Service staff set a pipette's stroke by turning this part, which is the upper seat of a spring-loaded stop. Datum: the top face of the acetal frame it screws into; heights in mm.

- Frame: M17 × 1 thread from −10.5 to −4.5, then a plain Ø17.2 bore up to 0. A shoulder at −10.5 limits inward travel.
- Its underside sits at −9.5 and can be set one turn either way.
- Stop sleeve: rim Ø12.5 to Ø14 pushes up with 9 to 12 N, but leaves the seat at every blow-out. The setting must hold then too.
- A bought rubber ring, 14.5 × 1.5, is available.
- Plunger knob, Ø10.7 to Ø11.1, slides through and needs guiding near the top.
- Handle opening Ø17.4, its top sloping from +4.5 in front to +2.2 behind. The knob's head, Ø14.6 without its snap-on cap, comes down to +6.3.
- Turned from above by a special key, with the knob in place.
- 30,000 a year.

What holds the setting can't be the spring, as its load vanishes at each blow-out. A groove of Ø14.7 × 1.9 mm above the thread therefore carries the rubber ring. The plain bore leaves it 1.25 mm of its 1.5 mm cord, a 17 % squeeze that drags on every turn.

Acetal suits the fine thread and the sliding knob. It is moulded with split jaws for thread and groove. The thread is 6.3 mm long; 5 mm engage at the middle setting and 4 mm one turn out.

A Ø13 collar, 2.2 mm high, lengthens the guide and ends near the top of the handle. The bore is Ø11.3 near the top and widens downward with draft, so the knob is guided at the collar. Four slots, 2 mm wide and 1.5 mm deep, surround the collar, where a key reaches them past the knob. The underside is flat and free of gates.

CAD program (build123d, mm):

```python
"""Calibration nut. Heights start at its underside, 9.5 below the frame's top face at the middle setting."""

from math import radians, tan
from build123d import *

draft = 0.5
slope = tan(radians(draft))
nut_thread = 17
nut_h, nut_bore, key_w, key_depth = 11.5, 11.3, 2, 1.5
nut_collar_d, nut_collar_h = 13, 2.2  # at the middle setting the collar ends 0.3 below the handle's top in front, 2 above it behind
drag_root = 14.7
drag_h = 6.3
drag_w = 1.9


def profile(*points):
    """Half section of a round piece, from corners (radius, height) or (radius, height, fillet)."""
    with BuildSketch(Plane.XZ) as section:
        Polygon(*[point[:2] for point in points], align=None)
        for r, z, radius in (point for point in points if len(point) > 2):
            fillet(section.vertices().sort_by_distance((r, z))[0], radius)
    return section.sketch


r, bore, root, collar, top = nut_thread / 2, nut_bore / 2, drag_root / 2, nut_collar_d / 2, nut_h + nut_collar_h
with BuildPart() as nut:
    revolve(profile((bore + top * slope, 0), (r - 0.4, 0), (r, 0.4), (r, drag_h), (root, drag_h), (root, drag_h + drag_w), (r - 0.1, drag_h + drag_w), (r - 0.1, nut_h - 0.4),
                    (r - 0.5, nut_h), (collar + 0.05, nut_h), (collar, top), (bore + 0.2, top), (bore, top - 0.3)))
    with Locations((0, 0, nut_h)), PolarLocations(collar + 0.05, 4, start_angle=45):  # slots for the maker's service key
        Box(r, key_w, 2 * key_depth, align=(Align.MIN, Align.CENTER, Align.CENTER), mode=Mode.SUBTRACT)

result = nut.part
```
